Two folding blades of a drone's rotor are held between a pair of plates; this is the lower one, sitting directly on the motor. The motor offers a 14 mm spigot, 6.9 mm high, and four M5 threads on a 28 mm circle. The blades pivot 58 mm either side of the axis on bushes, each held by an M6 bolt that comes down from above and needs its thread here. Friction washers, 37 mm across, lie between plate and blades and need full support. At 2,800 rpm each blade pulls outwards with 6.2 kN; peak motor torque is 24 N m. The rotor runs in spray, and balance matters. Supply 4,000 a year.

The blades pull against each other through the plate, so it is mainly a tension strap. I size its section to carry a blade's full pull in tension. At its narrowest, about 31 mm wide and 7.94 mm thick, the stress is 6,200 / (31 x 7.94) = 25 MPa. That leaves a wide margin for fatigue in 7075-T6, as long as the upper plate is bolted on. The pull acts midway in the 15 mm gap between the plates, 11.5 mm above this plate's middle. Alone, this plate would bend under 6,200 x 11.5 = 71,300 N mm, which adds 71,300 / (31 x 7.94² / 6) = 219 MPa. Together the two plates take that moment as a pair, so the rotor must never run without the upper one.

The thickness comes from the joints: it gives the M6 bolts a full thread and covers the 6.9 mm spigot.

The outline is 172 mm long. It widens round the pivots to back the 37 mm washers and round the middle to make up for the spigot and screw holes, with smooth curves between. It is symmetrical about both axes, which keeps it balanced.

Laser cutting gives the outline. The spigot bore is reamed in a jig, with the threads and screw holes drilled in the same set-up, so the pivots are true to the motor's axis.

The part in build123d (millimetres):

```python
"""Lower clamp."""

import math
from collections import namedtuple
from build123d import *

Bore = namedtuple("Bore", "at along d depth kind", defaults=[""])  # kind: drilled, "tap" or "ream"
PITCH = {2.5: 0.45, 3: 0.5, 4: 0.7, 5: 0.8, 6: 1, 8: 1.25, 12: 1.5}  # ISO 261: coarse, except M12 x 1.5
CLEAR = {2.5: 2.9, 2.9: 3.2, 3: 3.4, 3.9: 4.3, 4: 4.5, 5: 5.5, 6: 6.6, 8: 8.4}
UP, DOWN, FORE, AFT, OUT, IN = (Vector(v) for v in ((0, 0, 1), (0, 0, -1), (-1, 0, 0), (1, 0, 0), (0, -1, 0), (0, 1, 0)))


def polar(r, angle):
    return r * math.cos(math.radians(angle)), r * math.sin(math.radians(angle))


def ring_of(r, count, start=0):
    return [polar(r, start + 360 * k / count) for k in range(count)]


def paired(points):
    """Points of the left side, then their twins on the right, in order round the outline."""
    return [*points, *((p[0], -p[1], *p[2:]) for p in points[::-1])]


SPIGOT_D = 14
CLAMP_SCREWS = ring_of(14, 4, 45)
LOWER_T = 7.94
BLADE_PIVOT = 58
CLAMP_L = 172
CUT = Mode.SUBTRACT


def outline(points, r=0):
    """The sketch of a polygon with round corners; a third number at a corner is its own radius."""
    if sum(a[0] * b[1] - a[1] * b[0] for a, b in zip(points, [*points[1:], points[0]])) < 0:
        points = points[::-1]
    with BuildSketch() as sketch:
        Polygon(*(p[:2] for p in points), align=None)
        for p in points:
            if radius := p[2] if len(p) > 2 else r:
                fillet(sketch.vertices().sort_by_distance((*p[:2], 0))[0], radius)
    return sketch.sketch.face()


def prism(face, z0, z1, draft=0):
    """A sketch extruded from z0 to z1; with draft it narrows on the way."""
    solid = Solid.extrude_taper(face, (0, 0, abs(z1 - z0)), draft) if draft else Solid.extrude(face, (0, 0, abs(z1 - z0)))
    return Pos(0, 0, z0) * (solid if z1 > z0 else solid.mirror(Plane.XY))


def pad(face, z0, z1, draft=0, on=Pos(), mode=Mode.ADD):
    add(on * prism(face, z0, z1, draft), mode=mode)


def spun(profile, arc=360):
    return Solid.revolve(Plane.XZ * outline(profile), arc, Axis.Z)


def drilled_depth(bore):
    """How deep the drill's full diameter goes: past the thread or the reamed length."""
    return bore.depth + {"tap": 2 * PITCH.get(bore.d, 0), "ream": 1, "": 0}[bore.kind]


def drill_point(d):
    return 0.3 * d if d <= 25 else 0  # larger drills are flat


def drill(bores):
    for b in bores:
        r, deep = (b.d - PITCH[b.d] * 1 if b.kind == "tap" else b.d) / 2, drilled_depth(b)
        thread = [(b.d / 2, b.depth), (r, b.depth)] if b.kind == "tap" else []
        yield Plane(b.at, z_dir=b.along).location * spun([(0, -0.6), (b.d / 2, -0.6), *thread, (r, deep), (0, deep + drill_point(2 * r))])


def drilling(bores):
    add(list(drill(bores)), mode=CUT)


PIVOTS = [(BLADE_PIVOT, 0), (-BLADE_PIVOT, 0)]
LOWER_HOLES = [*(Bore((x, y, LOWER_T), DOWN, 6, LOWER_T + 2.5, "tap") for x, y in PIVOTS), Bore((0, 0, LOWER_T), DOWN, SPIGOT_D + 0.03, LOWER_T + 1, "ream"), *(Bore((x, y, LOWER_T), DOWN, CLEAR[5], LOWER_T + 1) for x, y in CLAMP_SCREWS)]


def clamp_plan():
    end = CLAMP_L / 2
    return outline(paired([(-end, -9, 6), (-BLADE_PIVOT - 4, -20, 20), (-32, -15, 20), (0, -24, 25), (32, -15, 20), (BLADE_PIVOT + 4, -20, 20), (end, -9, 6)]))


machined = True

with BuildPart() as plate:
    pad(clamp_plan(), 0, LOWER_T)
    if machined:
        drilling(LOWER_HOLES)

result = plate.part
```
